- Two of these carry the charging shaft of a circuit breaker, one in each side plate of its mechanism.
- Side plate: 3 mm thick, with an 18 mm hole. Shaft: hardened, 11.94 mm, with a keyway 4 wide and 2 deep that runs through both bushes.
- Inside the right plate a disc turns with the shaft, 2 mm from the plate's inner face.
- Sleeves on the shaft, 15 mm outside and 12.6 mm inside, may run against the bush: from outside on the right, from inside on the left.
- Outside the right plate, the space within 19 mm of the shaft's axis is free.
- Worst load: someone leans on the handle with 250 N at 150 mm radius, against a stop at 28 mm. The stop takes 1.34 kN and the shaft 1.59 kN. Acting 12 mm outside the right bush's middle, that makes 1.8 kN there; half-charged springs add half of 1.1 kN, standing still.
- Motion: slow strokes, about one turn per operation, 8,000 operations.
- Dry indoor air. 40,000 a year.

A 3 mm plate is too narrow a bearing for 1.8 + 0.55, or about 2.4 kN, so the bush has to be longer than its hole. I press it from bronze powder, sinter it and soak it in oil; it then carries its own lubricant.

The barrel is 4.7 long and stands 1.7 inside the plate, 0.3 clear of the turning disc. A flange 3 thick lies outside. Together they give a bore 7.7 long. When the shaft's keyway faces the load, only 8 of the 12 mm bear, and 2400 N / (8 x 7.7 mm) is about 39 N/mm², with the shaft at rest. Oil-soaked sintered bronze takes about 55 that way.

The barrel is 18.08 across for a press fit in the 18 mm hole, and the flange stops it at the right depth. A plain end would meet the hole with a sharp edge 0.08 too wide, and would catch or be shaved. So the last 0.5 of the barrel tapers to 17.8, which enters with 0.2 to spare. Once pressed in, the taper lies inside the plate's inner face, and the barrel still grips over the full 3 mm. The die's wall forms the taper, so the punch needs no thin lip for it. The bore is made 12.04 and closes a little when the bush is pressed in, which still lets the 11.94 shaft run.

The flange is a 25 mm square with 9 mm corners. Both its face and the barrel's end are wider than the 15 mm sleeves. The flange's 0.6 chamfer ends in a flat 0.2 wide, so that the press punch has no feather edge.

The part in build123d (millimetres):

```python
"""Main bush."""

from build123d import *

SIDES = (-1, 1)
MAIN_D = 12
BUSH_D = 18
BUSH_LONG, BUSH_TIGHT, BUSH_FLANGE = 4.7, 0.08, (25, 9, 3)  # the flange: across, radius of its corners, thick
LEAD_D, LEAD_LONG = 17.8, 0.5  # the barrel's end tapers to less than the hole, so that it enters without being shaved
BUSH_EDGE, PUNCH_LAND = 0.6, 0.2  # the flange's chamfer ends in a flat, so that the punch has no feather edge


def rect(u0, u1, v0, v1, radius=0):
    with BuildSketch() as sketch:
        with Locations(((u0 + u1) / 2, (v0 + v1) / 2)):
            RectangleRounded(abs(u1 - u0), abs(v1 - v0), radius) if radius else Rectangle(abs(u1 - u0), abs(v1 - v0))
    return sketch.sketch


def discs(diameter, *centres):
    with BuildSketch() as sketch:
        with Locations(*centres):
            Circle(diameter / 2)
    return sketch.sketch


wide, corner, thick = BUSH_FLANGE
flange, crown = (rect(*[s * (wide / 2 - less) for s in SIDES * 2], corner - less) for less in (0, PUNCH_LAND))
with BuildPart() as bush:
    extrude(crown, thick)
    chamfer(bush.edges().group_by(Axis.Z)[-1], BUSH_EDGE)
    extrude(flange, thick - BUSH_EDGE)
    extrude(discs(BUSH_D + BUSH_TIGHT, (0, 0)), LEAD_LONG - BUSH_LONG)
    with Locations((0, 0, -BUSH_LONG)):
        Cone(LEAD_D / 2, (BUSH_D + BUSH_TIGHT) / 2, LEAD_LONG, align=(Align.CENTER, Align.CENTER, Align.MIN))
    Hole((MAIN_D + BUSH_TIGHT / 2) / 2)  # it closes to size when pressed in

result = bush.part
```
